- Ends a servo's travel at ±100°, and is the thrust face for a gear beside the output.
- Datum: output axis and the lower face of its ball bearing (outer ring 6.3 to 7 mm).
- Room under the bearing: a 7.2 mm bore, joined by a slot 3.0 mm wide that ends round, 1.5 mm beyond a gear pin. The pin is 0.78 mm thick and 4.2 mm from the axis.
- The output wheel's top is 0.55 mm below the bearing. Through the plate rise its 4.6 mm shoulder and a lug 40° wide, 5.8 mm across, which ends 0.05 mm below the bearing. At mid-travel the lug points away from the pin.
- The gear on the pin, 2.56 mm across, ends 0.50 mm below the bearing and needs 0.04 mm of play.
- Stop torque 0.129 N m. 10,000 pieces a year.

The gear's end play sets the thickness: 0.50 - 0.04 = 0.46 mm. That also clears the output wheel by 0.09 mm. A flat part of that thickness is a stamping, in stainless spring steel 301 for a hard edge.

The window spans 2 x 100° + 40° = 240° at 6.0 mm diameter, round a 4.9 mm hole for the shoulder. The lug meets its ends between radii 2.45 and 2.9 mm: 129 / 2.68 = 48 N, over 0.45 x 0.41 mm, is about 260 MPa.

The outline is a 7.15 mm ring with a tab 2.9 mm wide. The tab lies in the slot and keeps the plate from turning, so no fastener is needed; the bearing and the output wheel keep it captive.

The two fillets between tab and ring are 0.1 mm, which clears the sharp edges where bore and slot meet by 0.022 mm, against 0.025 mm round the ring. Fillets of half the plate's thickness, 0.23 mm, would clear these edges by only 0.001 mm, and the tolerances of press and case could jam the plate.

A 1.0 mm eye lets the pin through without touching. In the press it serves as the pilot, so window and outline stay true to each other.

CAD program (build123d, mm):

```python
"""Stop plate. Ends the output's travel; its tab is also the thrust washer of the gear on the pin.

The origin is on the output axis, at the plate's lower face, 0.46 mm below the bearing; Z points to the bearing and X to the pin.
"""

from build123d import *

STAGES = [(0.12, 10, 40), (0.12, 11, 59), (0.15, 14, 42), (0.2, 10, 32)]
CENTRES = [m * (pinion + wheel) / 2 for m, pinion, wheel in STAGES]
OUTPUT_X = -3.3
PIN_X = OUTPUT_X + CENTRES[3]
ENTRY_D = 7.2
STOP_AT = 100
LUG_ANGLE = 40
LUG_D = 5.8
STOP_T, STOP_PLAY, STOP_WINDOW_D, STOP_BORE, STOP_EYE = 0.46, 0.05, 6.0, 4.9, 1.0
PINION_ROOM_D = 3.0
TAB_ROOT_R = 0.1  # small enough to clear the sharp edges where bore and slot meet


def pinion_room_outline(inset=0.0):
    with BuildSketch() as outline:
        SlotCenterPoint((PIN_X - PINION_ROOM_D / 4, 0), (PIN_X, 0), PINION_ROOM_D - 2 * inset)
    return outline.sketch


def sector_outline(d, angle):
    """A slice of a disc, about -X."""
    ends = [Vector(-d / 2, 0).rotate(Axis.Z, side * angle / 2) for side in (-1, 1)]
    with BuildSketch() as outline:
        with BuildLine():
            Polyline(ends[0], (0, 0), ends[1])
            ThreePointArc(ends[1], (-d / 2, 0), ends[0])
        make_face()
    return outline.sketch


def stop_plate_outline():
    """A ring with a tab, which the slot beside the bore keys."""
    with BuildSketch() as outline:
        Circle(ENTRY_D / 2 - STOP_PLAY / 2)
        with Locations((-OUTPUT_X, 0)):
            add(pinion_room_outline(STOP_PLAY))
        fillet([v for v in outline.vertices() if 0 < v.X < CENTRES[3] - 0.1], TAB_ROOT_R)
    return outline.sketch


def stop_window_outline():
    """The way for the shaft, and the track of its lug."""
    with BuildSketch() as outline:
        add(sector_outline(STOP_WINDOW_D, 2 * STOP_AT + LUG_ANGLE))
        fillet([v for v in outline.vertices() if v.X > 0.1], (STOP_WINDOW_D - LUG_D) / 2)
        Circle(STOP_BORE / 2)
    return outline.sketch


with BuildPart() as plate:
    extrude(stop_plate_outline(), STOP_T, dir=(0, 0, 1))
    extrude(stop_window_outline(), STOP_T, dir=(0, 0, 1), mode=Mode.SUBTRACT)
    with Locations((CENTRES[3], 0)):
        Hole(STOP_EYE / 2)

result = plate.part
```
